Behind a clock's dial, the hour hand is geared down from the minute hand in two steps. This pinion joins them: it is turned by one wheel and drives the next. Levels are in mm from the front plate.

1. It turns freely on a fixed 4 mm stud, 10.2 long from the plate to its head.
2. A 45-tooth wheel, 2 thick with a 6.47 mm hole, is fixed on it and must lie from 0.6 to 2.6.
3. It drives the hour wheel four to one: module 0.8, 48 teeth, shifted by −0.3, lying from 6.2 to 8.2. The axes are 24 apart.
4. The stud's head begins at 10.2.
5. The load is only the hour hand's friction. It gets one drop of oil in years.

Yearly need: 300.

Four to one against 48 teeth gives 12 leaves, and module 0.8 puts the axes 0.8 × 60 / 2 = 24 mm apart. So few leaves would be thin at the root, so they are shifted by +0.3, which matches the wheel's −0.3 and keeps the centres. The tips measure 11.7 mm.

The piece is 10 mm long, just short of the stud's head. A 6.5 mm seat, 2.5 long, takes the driven wheel by a press fit, with the ends of the leaves as its shoulder. The leaves fill the other 7.5 mm and overlap the hour wheel on both sides, so end play doesn't matter.

The bore of 4.05 runs the full length, which keeps both gears square on the stud. Free-cutting brass runs on the steel stud with little oil. The blank is turned from bar and hobbed.

CAD program (OpenSCAD, mm):

```openscad
// Motion pinion. Z runs forward from its rear end, which lies 0.1 in front of the front plate.

$fn = 96;

RUN = 0.05;

gear_module = 0.8;
count = 12;
shift = 0.3;
BACKLASH = 0.06;
start = 2.5;
end = 10;
edge = 0.2;
hub_d = 6.5;
bore_d = 4 + RUN;
eps = 0.01;

pitch = gear_module * count / 2;
tip = gear_module * (count + 2 + 2 * shift) / 2;
angle = 20;
base = pitch * cos(angle);
root = tip - 2.25 * gear_module;
middle = (base + tip) / 2;

function polar(r, angle) = [r * cos(angle), r * sin(angle)];

// half the angle that a tooth spans at radius r
function half(r) =
    let (a = acos(min(1, base / r)))
    ((PI / 2 + 2 * shift * tan(angle) - BACKLASH / gear_module) / count + tan(angle) - tan(a)) * 180 / PI
        - angle + a;

// points of the arc from a through b to c, without c itself
function arc(a, b, c, n = 8) =
    let (
        u = b - a,
        v = c - a,
        centre = a + [v.y * (u * u) - u.y * (v * v), u.x * (v * v) - v.x * (u * u)] / (2 * cross(u, v)),
        p = a - centre,
        q = c - centre,
        from = atan2(p.y, p.x),
        sweep = atan2(cross(p, q), p * q)
    )
    [for (i = [0 : n - 1]) centre + polar(norm(p), from + sweep * i / n)];

// Involute teeth of 20 degrees, the first on +X.
module teeth() {
    step = 360 / count;
    profile = [
        for (k = [0 : count - 1])
            let (at = k * step)
            each concat(
                [polar(root, at - half(root))],
                arc(polar(base, at - half(base)), polar(middle, at - half(middle)), polar(tip, at - half(tip))),
                arc(polar(tip, at - half(tip)), polar(tip, at), polar(tip, at + half(tip))),
                arc(polar(tip, at + half(tip)), polar(middle, at + half(middle)), polar(base, at + half(base))),
                [polar(base, at + half(base))],
                arc(polar(root, at + half(root)), polar(root, at + step / 2), polar(root, at + step - half(root)))
            )
    ];
    translate([0, 0, start])
        linear_extrude(end - start)
            polygon(profile);
}

// chamfer over the tips of the teeth
module tip_chamfer() {
    rotate_extrude()
        polygon([
            [tip - edge - 0.1, end + 0.1],
            [tip + 0.1, end - edge - 0.1],
            [tip + 0.1, end + 0.1]
        ]);
}

module hub() {
    rotate_extrude()
        polygon([
            [0, 0],
            [hub_d / 2 - edge, 0],
            [hub_d / 2, edge],
            [hub_d / 2, start + eps],
            [0, start + eps]
        ]);
}

difference() {
    union() {
        hub();
        difference() {
            teeth();
            tip_chamfer();
        }
    }
    translate([0, 0, -eps])
        cylinder(d = bore_d, h = end + 2 * eps);
}
```
